Job: hold up the nose deck of an unmanned aircraft and tie it to the belly shell. The deck carries a satellite dish behind this frame and a camera ahead of it; on a hard landing they press on it with about 150 N.

Measure down from the deck's underside and out from the centre plane. The deck is 4 mm plywood, 336 mm wide here, and is bonded along the frame's top. The shell is 2 mm plastic. Its inner face lies about 79 mm down at the centre, 75 mm at 85 mm out, and 52 mm at 190 mm out, and goes on rising beyond that. The frame is bonded to it before the pod is closed.

No cables or bolts pass. Expect damp air and -20 to 55 °C. We cut flat sheet by laser and make 40 aircraft a year.

A flat plate on edge is the lightest way to hold a deck over a shell, and the laser cuts it straight from the drawing. I choose 6 mm plywood. It bonds well to the plywood deck, and its edge is wide enough to glue to the thin shell without a flange.

The top is straight. The bottom follows the belly, with at least 0.1 mm left for glue. The shell also slopes a little across the plate's 6 mm, so I fit the square-cut edge to the higher side and let glue fill the other.

The frame is 380 mm wide, 22 mm more than the deck on each side, which gives a longer glue line up the flanks. 150 N is little for a plate 79 mm deep, so two windows, 70 mm wide with 5 mm corners, take out weight. A 30 mm post stays between them under the middle of the deck.

The part in build123d (millimetres):

```python
"""Pod frame A. The finished plate lies flat: x = 0 is the centre plane, y = 0 the deck's underside, and y points up, so the belly is at negative y."""

import math
from bisect import bisect
from functools import cache
from build123d import *

SIDES = (1, -1)  # left, right
CUT = Mode.SUBTRACT
BOND = 0.2
POD = [(-968, 0, 505, 505, 505, 2.2, 2.4), (-930, 98, 449, 510, 633, 2.2, 2.7), (-860, 160, 423, 514, 736, 2.3, 2.9),
       (-760, 212, 405, 518, 812, 2.3, 3), (-600, 254, 399, 522, 860, 2.3, 3), (-400, 256, 412, 528, 852, 2.4, 3),
       (-150, 236, 433, 550, 813, 2.7, 3), (150, 224, 440, 590, 790, 3.1, 3), (450, 220, 439, 620, 789, 4, 3),
       (750, 220, 440, 625, 792, 4, 3), (1000, 210, 446, 630, 777, 3.2, 3), (1080, 200, 458, 634, 769, 3, 2.9),
       (1200, 172, 494, 640, 753, 2.8, 2.7), (1290, 126, 544, 646, 730, 2.5, 2.4), (1345, 78, 590, 650, 707, 2.2, 2.2)]
NOSE_Y = POD[0][0]
POD_WALL = 2
KEEL_DRAFT = 0.035
KEEL_ROUND = 10
KEEL_STRAP = (44, 1.5, -540, 995)  # over the halves' joint: width, thickness, front and rear end
DECK_Z = 480
PLY = 4
THICK_PLY = 6
FRAME_YS, FRAME_CAP, FRAME_TAB, TAB_W = (-636, -333, 380, 700), (300, 30), 50, 30


def window(x, y, w, h, r):
    with Locations((x, y)):
        RectangleRounded(w, h, r, mode=CUT)


def plate(sketch, t):
    with BuildPart() as part:
        extrude(sketch, t, dir=(0, 0, 1))
    return part.part


def blend(rows, x):
    """The row at x on smooth curves through the given rows."""
    k = min(max(bisect([r[0] for r in rows], x) - 1, 0), len(rows) - 2)

    def slope(i, c):
        a, b, d = rows[max(i - 1, 0)], rows[i], rows[min(i + 1, len(rows) - 1)]
        if a is b or b is d:
            return (d[c] - a[c]) / (d[0] - a[0])
        g, h = b[0] - a[0], d[0] - b[0]
        return ((b[c] - a[c]) / g * h + (d[c] - b[c]) / h * g) / (g + h)

    a, b = rows[k], rows[k + 1]
    h = b[0] - a[0]
    t = (x - a[0]) / h
    return [(1 + 2 * t) * (1 - t) ** 2 * a[c] + t * (1 - t) ** 2 * h * slope(k, c) + t * t * (3 - 2 * t) * b[c] + t * t * (t - 1) * h * slope(k + 1, c) for c in range(1, len(a))]


def lines(*points):
    return [Edge.make_line(a, b) for a, b in zip(points, points[1:])]


POD_ROWS = [(math.sqrt(r[0] - NOSE_Y), *r[1:]) for r in POD]


def pod_row(y):
    return blend(POD_ROWS, math.sqrt(y - NOSE_Y))


def keel_drop(x):
    return KEEL_DRAFT * (math.hypot(x, KEEL_ROUND) - KEEL_ROUND)


def pod_level(x, y, z):
    """1 on the skin, less inside."""
    w, low, mid, high, above, below = pod_row(y)
    h, n = (high - mid, above) if z > mid else (mid - low, below)
    return (abs(x / w) ** n + abs((z - mid) / (h - keel_drop(x))) ** n) ** (1 / n)


def pod_normal(p):
    return Vector(*(pod_level(*(Vector(p) + d)) - pod_level(*(Vector(p) - d)) for d in (Vector(0.02, 0, 0), Vector(0, 0.02, 0), Vector(0, 0, 0.02)))).normalized()


def belly(x, y):
    w, low, mid, _, _, n = pod_row(y)
    return Vector(x, y, mid - (mid - low - keel_drop(x)) * (1 - abs(x / w) ** n) ** (1 / n))


def over_keel(y):
    """What crosses the keel strap is notched up to here."""
    return belly(KEEL_STRAP[0] / 2, y).Z + POD_WALL + KEEL_STRAP[1] + 0.7


def pod_frame(y, half, cap=0, tabs=False, gap=BOND / 2):
    """cap: the thickness of the strip that is let into its top, where two decks meet; gap: its glue line where that is thinnest."""
    xs = [half * k / 6 for k in range(-6, 7)]
    points = [Vector(x, max(p.Z - (POD_WALL + gap) / pod_normal(p).Z for p in (belly(x, y - THICK_PLY / 2), belly(x, y + THICK_PLY / 2))) - DECK_Z) for x in xs]
    with BuildSketch() as sketch:
        add(Face(Wire([Edge.make_spline(points), *lines(points[-1], (half, 0), (-half, 0), points[0])])))
        depth = round(-points[3].Y)
        for s in SIDES:
            window(s * FRAME_TAB, -(depth + cap) / 2, 70, depth - cap - 18, 5)
        if y > KEEL_STRAP[2]:
            with Locations((0, over_keel(y) - DECK_Z)):
                Rectangle(KEEL_STRAP[0] + 2, 10, align=(Align.CENTER, Align.MAX), mode=CUT)
        if cap:
            Rectangle(FRAME_CAP[0] + BOND, 2 * cap, mode=CUT)
        if tabs:
            with GridLocations(2 * FRAME_TAB, 0, 2, 1):
                Rectangle(TAB_W, 2 * PLY)
    return plate(sketch.sketch, THICK_PLY)


@cache
def make_pod_frame_a():
    return pod_frame(FRAME_YS[0], 190)


result = make_pod_frame_a()
```
